A mobile fogger needs a vessel for 16 litres of chlorine-based or peroxide disinfectant, 300 a year. Origin: the robot's axis at the supporting floor, y rearward. Room: x ±188, y −140 to 184, 188 mm high. Screw heads, 14 mm across, rise 2.4 mm at (±98, −40) and (±98, 150). Two 20 mm straps cross at x ±116 and press through pads at 164 mm. A 144 × 136 cover, centred at (0, −57), is sealed by M4 screws at (±61, −57), (±37, −114) and (±37, 0); its tubes hang within x ±46, y −98 to −18. A 75 mm polyethylene filler pipe joins it, watertight, at (0, 133), and so does a polyethylene sump with a 38 mm spigot under (45, 144). It must drain there, and its level must show from behind.

The liquid points to HDPE, and so do the polyethylene pipe and sump, which can then be welded in. At 300 a year I mould it rotationally: one seamless shell with a 4 mm wall from a cheap mould. Left natural, it shows its level.

At 370 × 316 × 170 mm with 70 mm corners it holds about 17 litres, and it leaves 3 mm at each side for moulding scatter.

Two grooves in the roof, 6 mm deep and 26 mm wide at the bottom, take the straps at 164 mm and keep them from wandering. Two recesses in the floor, also 6 mm deep, clear the screw heads by 3.6 mm. They stop short of the front wall, so the liquid beside them can run round to the drain.

Threads cut in HDPE would creep, so six waisted M4 inserts are moulded into the roof. A 100 × 96 mm opening for the tubes, the filler hole and the drain hole are cut afterwards.

The part in CadQuery (millimetres):

```python
"""Tank. The origin is its middle, which stands at (0, 22, 85) from the brief's origin; the axes point the same way."""

import math
import cadquery as cq

ROOT_R = 6
FRAME_Y = 55
POST_X = 98
TANK, TANK_Y, TANK_R, TANK_EDGE_R, TANK_WALL = (370, 316, 170), 22, 70, 8, 4  # holds 17 litres
GROOVE_W, GROOVE_DEPTH, GROOVE_R = 26, 6, 12
RECESS_L = 220  # in the floor, over the post screws; the liquid drains round its front end
BAND_STRAP_X = 116
COVER_Y = -57
COVER_OPENING = (100, 96, 12)
COVER_SCREWS = (122, 74, 114)
INSERT_D, INSERT_L, INSERT_WAIST = 8, 10, (6.5, 3)
FILLER_Y = 133
FILLER_D = 75
DRAIN_AT = (45, 144)
DRAIN_BOSS = (38, 50, 32)


def grid(dx, dy, x=0, y=0):
    return [(x + i * dx / 2, y + j * dy / 2) for i in (1, -1) for j in (-1, 1)]


COVER_BOLTS = [*[(s * COVER_SCREWS[0] / 2, COVER_Y) for s in (1, -1)], *grid(*COVER_SCREWS[1:], y=COVER_Y)]
INSERTS = [(x, y - TANK_Y, TANK[2] / 2) for x, y in COVER_BOLTS]


def ring(outside, bore, height):
    return cq.Workplane().circle(outside / 2).circle(bore / 2).extrude(height)


def tank_body(inset=0):
    """The tank's outside, or its room; two grooves above take the straps, two recesses below clear the post screws."""
    x, z = TANK[0] / 2 + 1, TANK[2] / 2 - inset
    floor = GROOVE_W / 2 + inset * math.tan(math.radians(45 / 2))
    mouth = floor + GROOVE_DEPTH
    groove = [(BAND_STRAP_X - mouth, z), (BAND_STRAP_X - floor, z - GROOVE_DEPTH), (BAND_STRAP_X + floor, z - GROOVE_DEPTH), (BAND_STRAP_X + mouth, z)]
    profile = (
        cq.Workplane("XZ")
        .polyline([(x, -z), (x, z), *groove[::-1], *[(-u, v) for u, v in groove], (-x, z), (-x, -z)])
        .close()
        .extrude(TANK[1], both=True)
    )
    profile = profile.edges("|Y").filter(lambda e: abs(e.Center().z) < z - 1).fillet(ROOT_R + inset)
    profile = (
        profile.edges("|Y")
        .filter(lambda e: abs(e.Center().z) > z - 1 and abs(e.Center().x) < x - 1)
        .fillet(GROOVE_R - inset)
    )
    body = (
        cq.Workplane()
        .box(TANK[0] - 2 * inset, TANK[1] - 2 * inset, 2 * TANK[2])
        .edges("|Z")
        .fillet(TANK_R - inset)
        .intersect(profile)
    )
    body = (
        body.faces()
        .filter(lambda f: abs(f.Center().z) < TANK[2] / 4)
        .edges("not |Z")
        .fillet(TANK_EDGE_R - inset)
    )
    recesses = (
        cq.Workplane("XY", origin=(0, FRAME_Y - TANK_Y, -z))
        .pushPoints([(-POST_X, 0), (POST_X, 0)])
        .slot2D(RECESS_L + 2 * floor - GROOVE_W, 2 * mouth, 90)
        .extrude(GROOVE_DEPTH, taper=45)
    )
    body = body.cut(recesses)
    body = (
        body.faces("|Z")
        .filter(lambda f: abs(f.Center().z + z - GROOVE_DEPTH) < 0.1)
        .edges()
        .fillet(ROOT_R + inset)
    )
    lips = [e for w in body.faces("<Z").val().innerWires() for e in w.Edges()]
    return body.newObject(lips).fillet(GROOVE_R - inset)


def insert_boss():
    """The wall that builds up round a moulded-in insert."""
    return (
        cq.Workplane()
        .circle(INSERT_D / 2 + TANK_WALL)
        .extrude(-INSERT_L - TANK_WALL)
        .faces("<Z")
        .edges()
        .fillet(TANK_WALL)
    )


def make_tank_insert():
    """The room that a moulded-in insert takes, its thread included."""
    waist = ring(INSERT_D + 1, *INSERT_WAIST).translate((0, 0, -TANK_WALL - INSERT_WAIST[1]))
    return cq.Workplane().circle(INSERT_D / 2).extrude(-INSERT_L).cut(waist)


part = tank_body().cut(tank_body(TANK_WALL))

boss, tank_insert = insert_boss(), make_tank_insert()
for at in INSERTS:
    part = part.union(boss.translate(at)).cut(tank_insert.translate(at))

cover_opening = (
    cq.Workplane("XY", origin=(0, COVER_Y - TANK_Y, TANK[2] / 2))
    .rect(*COVER_OPENING[:2])
    .extrude(-TANK_WALL - 1)
    .edges("|Z")
    .fillet(COVER_OPENING[2])
)
filler_opening = (
    cq.Workplane("XY", origin=(0, FILLER_Y - TANK_Y, TANK[2] / 2))
    .circle(FILLER_D / 2)
    .extrude(-TANK_WALL - 1)
)
drain_opening = (
    cq.Workplane("XY", origin=(DRAIN_AT[0], DRAIN_AT[1] - TANK_Y, -TANK[2] / 2))
    .circle(DRAIN_BOSS[0] / 2)
    .extrude(TANK_WALL + 1)
)

result = part.cut(cover_opening).cut(filler_opening).cut(drain_opening)
```
